Design the pivot pin between the handle and the toggle link of a locking welding clamp. The handle is a channel with two hardened steel walls, each 2.28 mm thick and 9.6 mm apart over their outer faces; the pin's centre lies 5.1 mm below the walls' top edge. The link between them is 4.76 mm thick, its end is 11 mm across, and it must keep turning freely through 82° after assembly. The link pushes on the pin with up to 3.2 kN, shared by the two walls. The joint is never taken apart, sees dust and damp, and is needed once per clamp, 50,000 times a year.

A permanent joint at this volume suits a solid rivet, cold headed from soft C10C wire and upset at assembly.

The diameter is a balance between the pin and the metal round it. A 6 mm shank would leave 5.1 - 3 = 2.1 mm of wall above the hole, less than the sheet's own thickness. At 5 mm it is 2.6 mm, and shear is still only 3,200 / (2 × 19.6) = 82 MPa. With 0.2 mm of play in its eye, the link keeps 2.9 mm of metal round the pin.

The domed heads are 8.8 mm across and 2.2 mm high, so their 4.4 mm radius stays inside the wall's edge. The length between heads is 9.6 mm, the width over the walls. The rivet is set to a stop: the shank swells to fill both walls, but the walls aren't squeezed onto the link.

The model, in FreeCAD:

```python
"""Link rivet."""

import math

import FreeCAD as App
import Part
from FreeCAD import Vector

RIVET_HEAD_D = 8.8
RIVET_HEAD_H = 2.2
LINK_RIVET_D = 5  # so that more than one thickness of the handle stands over its hole
WAIST_W = 9.6  # the channel closes in on the link at its rivet
d = LINK_RIVET_D
grip = WAIST_W
head_d = RIVET_HEAD_D
head_h = RIVET_HEAD_H

dome = (head_d**2 / 4 + head_h**2) / (2 * head_h)
face = grip / 2

# halfway along the dome's arc, from its crown to its rim
half_angle = math.asin(head_d / 2 / dome) / 2
mid_r = dome * math.sin(half_angle)
mid_z = face + head_h - dome * (1 - math.cos(half_angle))

bottom = Vector(0, 0, -face - head_h)
top = Vector(0, 0, face + head_h)
lower_rim = Vector(head_d / 2, 0, -face)
upper_rim = Vector(head_d / 2, 0, face)
shank = Part.makePolygon(
    [lower_rim, Vector(d / 2, 0, -face), Vector(d / 2, 0, face), upper_rim]
)
profile = Part.Wire(
    [
        Part.Arc(bottom, Vector(mid_r, 0, -mid_z), lower_rim).toShape(),
        *shank.Edges,
        Part.Arc(upper_rim, Vector(mid_r, 0, mid_z), top).toShape(),
        Part.makeLine(top, bottom),
    ]
)

result = Part.Face(profile).revolve(Vector(0, 0, 0), Vector(0, 0, 1), 360)
Part.show(result)
```
